- Locks the outer ring of the crossed roller bearing that carries a robot's torch flange.
- Datum: the rear face of the bearing's holder. The bearing, 86 outside and 8 wide, sits in an 86 bore; its rear lies 4 inside.
- The bearing's rings part at about 78, and only the outer one may be touched. Its width varies slightly, and it must always be held tight.
- Eight M3 threads in the holder, 7.5 deep, on a 94 circle from 22.5°; screws tightened to about 2 kN.
- Around it: a bore of 104. Behind it: a pinion of 17, on a 45 radius at 0°, turns from 5 behind the datum.
- Tilting moment up to 74 N m. Gear grease.
- One per robot; 2,000 robots a year.

There are only 5 mm between holder and pinion, so the ring must be thin and strong. I turn it from 7075-T6 tube.

A spigot, 85.9 outside and 81 inside, reaches in to the bearing and presses on the outer ring alone. It is 4.2 long for a depth of 4. The flange thus starts 0.2 off the holder, and the screws always pull on the bearing, even on a narrow one.

The flange is 101 across and 3.8 thick, which leaves 1 mm to the pinion and 1.5 to the bore around it. Because it bridges that gap, the screws roll the whole ring: 16 kN round the circle, on a lever of 4.4 mm to the spigot's outer edge, puts 16,000 × 4.4 / 2π ≈ 11,200 N mm on its section of 190 mm⁴. At the spigot's end, 5.25 mm from the neutral line, that gives up to 310 MPa; 7075-T6 yields at some 480. That is the reason for the strong alloy.

The roll, 11,200 × 45 / (71,000 × 190) ≈ 0.037, would move the rim by 0.28 mm, so the rim comes to rest on the holder before the screws are fully tight. The spigot still keeps at least 3.2 / 7.6 of the 16 kN on the bearing, about 6.7 kN; the tilting moment needs 4 × 74 / 0.085 ≈ 3.5 kN.

At the full tilting moment the worst screw sees 4 × 74 / (0.094 × 8) ≈ 390 N, well below its 2 kN. The ring lives in grease and needs no coating; it's tumbled after drilling.

The part in build123d (millimetres):

```python
"""Clamp ring. z = 0 is the flange's rear face, 4 behind the brief's datum; z runs forward, into the holder."""

import math
from typing import NamedTuple
from build123d import *

WAYS = {"+X": (1, 0, 0), "-X": (-1, 0, 0), "+Y": (0, 1, 0), "-Y": (0, -1, 0), "+Z": (0, 0, 1), "-Z": (0, 0, -1)}


class Seat(NamedTuple):
    """A round machined floor at level, cleared to height above it. cored: the hole that is there before; lead: chamfer at the mouth."""
    name: str
    way: str
    level: float
    d: float
    height: float
    at: list = [(0, 0)]
    cored: float = 0
    lead: float = 0


class Flat(NamedTuple):
    """A machined floor at level within an outline, cleared to height above it."""
    name: str
    way: str
    level: float
    outline: list
    height: float


class Holes(NamedTuple):
    """Drilled holes from level down. tap: depth of thread, equal to depth if it goes through; sink: diameter of a countersink; over: metal that may stand above level."""
    name: str
    way: str
    level: float
    d: float
    depth: float
    at: list = [(0, 0)]
    tap: float = 0
    pitch: float = 0
    ream: bool = False
    sink: float = 0
    over: float = 0


class Turned(NamedTuple):
    """Steps (diameter, length) from z = 0 upward, and the chamfer of their edges. noses: by how much a cone narrows the lower and the upper end, where it goes into a lip seal."""
    outside: list
    inside: list = []
    edge: float = 0.5
    noses: tuple = (0, 0)


def polar(radius, degrees, centre=(0, 0)):
    return centre[0] + radius * math.cos(math.radians(degrees)), centre[1] + radius * math.sin(math.radians(degrees))


def bolt_circle(d, count, start=0, centre=(0, 0)):
    return [polar(d / 2, start + 360 * k / count, centre) for k in range(count)]


NIP = 0.2  # gap that the screws draw on, so that they clamp a crossed roller bearing at its least width
DRILL_POINT = 140
NOSE_ANGLE = 25  # of the cone that leads a shaft into a lip seal
PITCH = {2.5: 0.45, 3: 0.5, 4: 0.7, 5: 0.8, 6: 1, 8: 1.25, 10: 1.5, 12: 1.75, 16: 2}
CLEAR = {3: 3.4, 4: 4.5, 5: 5.5, 6: 6.6, 8: 9, 10: 11, 12: 13.5, 16: 18}
FLANGE_BEARING = (70, 86, 8)
CLAMP_RING_SCREWS = bolt_circle(94, 8, 22.5)
CLAMP_RING = Turned([(101, 4 - NIP), (FLANGE_BEARING[1] - 0.1, 4 + NIP)], [(81, 8)], 0.3)
CLAMP_RING_CUTS = [Holes("screw holes", "-Z", 0, CLEAR[3], 5, CLAMP_RING_SCREWS)]


def point(axis, level, u, v):
    return {"X": (level, u, v), "Y": (u, level, v), "Z": (u, v, level)}[axis[-1]]


def spot(way, level, at=(0, 0), turn=0):
    """The place whose z looks along way."""
    return Plane(point(way, level, *at), (0, 1, 0) if way[1] == "X" else (1, 0, 0), WAYS[way]).location * Rot(0, 0, turn)


def corner(before, here, after):
    """Start, middle and end of the arc that rounds a corner."""
    p = Vector(*here[:2])
    a, b = (Vector(*before[:2]) - p).normalized(), (Vector(*after[:2]) - p).normalized()
    half = math.acos(a.dot(b)) / 2
    ends = here[2] / math.tan(half)
    return [(q.X, q.Y) for q in (p + a * ends, p + (a + b).normalized() * here[2] * (1 / math.sin(half) - 1), p + b * ends)]


def rounded_corners(outline):
    return [corner(outline[k - 1], here, outline[(k + 1) % len(outline)]) for k, here in enumerate(outline)]


def profile(axis, level, outline):
    """The sketch of an outline, square to an axis."""
    arcs = [[Vector(point(axis, level, *p)) for p in arc] for arc in rounded_corners(outline)]
    edges = []
    for arc, following in zip(arcs, arcs[1:] + arcs[:1]):
        if (arc[0] - arc[2]).length > 1e-5:
            edges.append(Edge.make_three_point_arc(*arc))
        if (arc[2] - following[0]).length > 1e-5:
            edges.append(Edge.make_line(arc[2], following[0]))
    return Face(Wire(edges))


def revolved(axis, section, at=(0, 0), mode=Mode.ADD):
    """Revolves corners (radius, level, rounding) about a line along an axis."""
    place = spot("+" + axis, 0, at, 37)
    revolve(place * profile("Y", 0, [(*p, 0)[:3] for p in section]), Axis(place), mode=mode)


def core_diameter(holes):
    return round(holes.d - (holes.pitch or PITCH[holes.d]) + 0.001, 1) if holes.tap else holes.d - 0.2 * holes.ream


def cutter_section(cut):
    """Half the section of what a seat or hole takes away, from its level."""
    r = cut.d / 2
    if isinstance(cut, Seat):
        mouth = [(r, cut.height - cut.lead), (r + cut.lead + 0.2, cut.height + 0.2)] if cut.lead else [(r, cut.height + 0.2)]
        return [(0, 0), (r, 0), *mouth, (0, cut.height + 0.2)]
    core, top = r if cut.tap == cut.depth else core_diameter(cut) / 2, cut.over + 0.2
    full = cut.tap or cut.depth - cut.ream
    step = [(core, -full), (r, -full)] if core < r else []
    mouth = [(r, r - cut.sink / 2), (cut.sink / 2 + top, top)] if cut.sink else [(r, top)]
    return [(0, -cut.depth - core / math.tan(math.radians(DRILL_POINT / 2))), (core, -cut.depth), *step, *mouth, (0, top)]


def machine(cuts):
    """Cuts the listed faces, seats and holes from the part that is being built."""
    for cut in cuts:
        if isinstance(cut, Flat):
            extrude(profile(cut.way[1], cut.level, cut.outline), cut.height, dir=WAYS[cut.way], mode=Mode.SUBTRACT)
        else:
            cutter = Solid.revolve(profile("Y", 0, [(r, z, 0) for r, z in cutter_section(cut)]), 360, Axis.Z)
            with Locations(*[spot(cut.way, cut.level, at, 11) for at in cut.at]):
                add(cutter, mode=Mode.SUBTRACT)


def stepped(steps, edge, outward, noses=(0, 0)):
    """Corners (radius, z) of a row of turned steps, with a chamfer on every edge that stands out."""
    corners, z = [], 0
    for k, (d, length) in enumerate(steps):
        r = d / 2
        for level, neighbour, along in ((z, k - 1, 1), (z + length, k + 1, -1)):
            proud = not 0 <= neighbour < len(steps) or outward * (d - steps[neighbour][0]) > 2.5 * edge
            corners += [(r - outward * edge, level), (r, level + along * edge)][::along] if proud else [(r, level)]
        z += length
    for end, along, nose in zip((0, -1), (1, -1), noses):
        if nose:
            r, level = steps[end][0] / 2, corners[end][1]
            corners[end], corners[end + along] = (r - nose / 2, level), (r, level + along * nose / 2 / math.tan(math.radians(NOSE_ANGLE)))
    return corners


def turn(shape):
    """Revolves a turned blank in the part that is being built."""
    outside = stepped(shape.outside, shape.edge, 1, shape.noses)
    inside = stepped(shape.inside, shape.edge, -1) if shape.inside else [(0, 0), (0, outside[-1][1])]
    revolved("Z", outside + inside[::-1])


with BuildPart() as ring:
    turn(CLAMP_RING)
    machine(CLAMP_RING_CUTS)

result = ring.part
```
